At each corner of a field robot's frame, something must join the steering pivot's housing to two tube ties, whose tops are level and whose centre lines run 100 mm before and behind the steering axis, each 40 mm wide. From that axis, with x outward and y along the robot, the housing's 96 mm body passes upward and its 146 mm flange bears from below with six M10 threads on a 122 mm circle, the first on x; two stop buffers take M10 screws at (±77.6, −37), the steering gear's bracket takes M8 at (±35, −97), and the body shell is held by an M6 screw at (−177, 0), where it may lie 4 mm off. A wheel blow tips the housing with 3.3 kNm, the steering gear twists the plate, through its bracket, with up to 220 Nm, and 120 are needed a year.

Everything here meets on one level, so a flat plate does the job: S355, 10 mm, laser-cut and welded on top of the ties. It is 200 × 220 mm and laps each tie by 30 mm, leaving 10 mm of tie for the fillet. The housing's flange ends only 7 mm short of the ties, so little of the plate has to bend by itself.

The tipping moment puts 4 × 3.3 kNm / (6 × 122 mm) = 18 kN on the worst M10 screw. Those six holes are 11 mm clearance, and the middle hole is 96.4 mm. Buffers and bracket screw into the plate itself, where 10 mm gives an M10 one diameter of thread; these holes are drilled and tapped in a jig. A tongue 50 mm wide reaches 195 mm inward to the shell's screw, with a 14 mm hole for its 4 mm of play.

CAD program (CadQuery, mm):

```python
"""Corner plate."""

import math
import cadquery as cq

TRACK = 970
STEER_STOP = 100
CLEAR = {3: 3.4, 4: 4.5, 5: 5.5, 6: 6.6, 8: 9, 10: 11, 12: 13.5}  # ISO 273 medium
TAB_X = 308
TAB_HOLE = 14
PLATE_T, PLATE_W, PLATE_L, TONGUE_X, TONGUE_W = 10, 200, 220, -195, 50
HOUSING_D = 96
HOUSING_PCD = 122
ARM_W = 24
BUFFER_R = 86
BUFFER_D = 22
BRACKET_SCREWS = ((-35, -97), (35, -97))


def polar(r, angle):
    return r * math.cos(math.radians(angle)), r * math.sin(math.radians(angle))


def circle_of(count, pcd, start=0):
    return [polar(pcd / 2, start + 360 * k / count) for k in range(count)]


def discs(points, d):
    return cq.Workplane("XY").pushPoints(points).circle(d / 2)


HOUSING_SCREWS = circle_of(6, HOUSING_PCD)
BUFFER_TURN = STEER_STOP + math.degrees(math.asin((ARM_W + BUFFER_D) / 2 / BUFFER_R))
BUFFERS = [polar(BUFFER_R, 90 + k * BUFFER_TURN) for k in (-1, 1)]
TAB_SCREW = (TAB_X - TRACK / 2, 0)

tongue = (
    cq.Workplane("XY", origin=(TONGUE_X / 2, 0, 0))
    .rect(-TONGUE_X, TONGUE_W)
    .extrude(PLATE_T)
    .edges("|Z")
    .fillet(PLATE_T / 2)
)
plate = (
    cq.Workplane("XY")
    .rect(PLATE_W, PLATE_L)
    .extrude(PLATE_T)
    .edges("|Z")
    .fillet(PLATE_T)
    .union(tongue)
)
for points, d in (([(0, 0)], HOUSING_D + 0.4), (HOUSING_SCREWS, CLEAR[10]), (BUFFERS, 10), (BRACKET_SCREWS, 8), ([TAB_SCREW], TAB_HOLE)):
    plate = plate.cut(discs(points, d).extrude(PLATE_T))

result = plate
```
